Hold a battery pack down in an off-road robot. The pack measures 232 × 46.4 × 45 mm (x, y, z) and weighs 1.4 kg. It is centred on the datum, a point on the floor, and its underside is 2.8 mm up on foam. Another 4 mm foam pad, 100 × 42 mm, lies on top and should be squeezed to 2.8 mm.

The floor has M4 nuts at (±35, ±40). Within x ±55 motors hang beyond y ±49, and farther out beyond y ±47; wiring runs beyond x ±120. Two leads leave the pack's end at x -116, up to 25 mm above the floor.

In 3 g bumps the pack pushes with 41 N in any direction. It must come out upward after a few screws. Dry interior, 100 a year.

One folded strap can hold the pack in all three directions. It is 2 mm 5052-H32, laser-cut and bent six times with 2 mm inside radii.

Four bends make a hat section, 100 mm long. It is 47.4 mm wide inside, 1 mm over the pack, and 50.6 mm high: 2.8 + 45 + 2.8 mm, which sets the foam's squeeze. Its feet reach y ±48, just clear of the motors so that it lifts straight out, and take four M4 screws in 4.5 mm holes.

Two arms, 36 mm wide, run along the pack and turn down at its ends, 233 mm apart. They stop it from sliding lengthwise. At 18 mm deep they end 32.6 mm above the floor, over the leads. The pack's 41 N at a stop's tip bends it with 0.74 N m, or 31 MPa.

CAD program (FreeCAD, mm):

```python
"""Battery bracket. A hat section along x, its feet on z = 0."""

import FreeCAD as App
import Part
from FreeCAD import Vector

M4_CLEAR = 4.5
LID_T, LID_R = 2, 2  # sheet, inner bend radius
CELL_D, CELLS_IN_ROW, BATTERY_H = 23.2, 10, 45
BATTERY_L, BATTERY_W = CELLS_IN_ROW * CELL_D, 2 * CELL_D
PAD_T = 4
PAD_SQUEEZE = 1.2
BRACKET_L, BRACKET_W, BRACKET_PLAY = 100, 96, 1
BRACKET_INSIDE, STOP_SPAN = BATTERY_W + BRACKET_PLAY, BATTERY_L + BRACKET_PLAY
STOP_W, STOP_H = 36, 18  # two arms end in stops
BRACKET_H = BATTERY_H + 2 * (PAD_T - PAD_SQUEEZE)  # inside
BRACKET_SCREWS = [(x, y) for x in (-35, 35) for y in (-40, 40)]


def profile(corners):
    """Face from (point, radius) corners, all of them square."""
    edges = []
    for i, (point, radius) in enumerate(corners):
        next_point, next_radius = corners[(i + 1) % len(corners)]
        back = (corners[i - 1][0] - point).normalize()
        ahead = (next_point - point).normalize()
        start, end = point + back * radius, point + ahead * radius
        if radius:
            inward = back + ahead
            middle = point + inward * (radius - radius / inward.Length)
            edges.append(Part.Arc(start, middle, end).toShape())
        edges.append(Part.LineSegment(end, next_point - ahead * next_radius).toShape())
    return Part.Face(Part.Wire(edges))


inside, outside = BRACKET_INSIDE / 2, BRACKET_INSIDE / 2 + LID_T
section = profile([(Vector(-BRACKET_L / 2, y, z), radius) for y, z, radius in (
    (-BRACKET_W / 2, 0, 0),
    (-inside, 0, LID_R + LID_T),
    (-inside, BRACKET_H, LID_R),
    (inside, BRACKET_H, LID_R),
    (inside, 0, LID_R + LID_T),
    (BRACKET_W / 2, 0, 0),
    (BRACKET_W / 2, LID_T, 0),
    (outside, LID_T, LID_R),
    (outside, BRACKET_H + LID_T, LID_R + LID_T),
    (-outside, BRACKET_H + LID_T, LID_R + LID_T),
    (-outside, LID_T, LID_R),
    (-BRACKET_W / 2, LID_T, 0),
)])
bracket = section.extrude(Vector(BRACKET_L, 0, 0))

x, out = STOP_SPAN / 2, STOP_SPAN / 2 + LID_T
arms = profile([(Vector(px, -STOP_W / 2, pz), radius) for px, pz, radius in (
    (-x, BRACKET_H - STOP_H, 0),
    (-x, BRACKET_H, LID_R),
    (x, BRACKET_H, LID_R),
    (x, BRACKET_H - STOP_H, 0),
    (out, BRACKET_H - STOP_H, 0),
    (out, BRACKET_H + LID_T, LID_R + LID_T),
    (-out, BRACKET_H + LID_T, LID_R + LID_T),
    (-out, BRACKET_H - STOP_H, 0),
)])
bracket = bracket.fuse(arms.extrude(Vector(0, STOP_W, 0))).removeSplitter()

for x, y in BRACKET_SCREWS:
    bracket = bracket.cut(Part.makeCylinder(M4_CLEAR / 2, 3 * LID_T, Vector(x, y, -LID_T)))

result = bracket
Part.show(result)
```
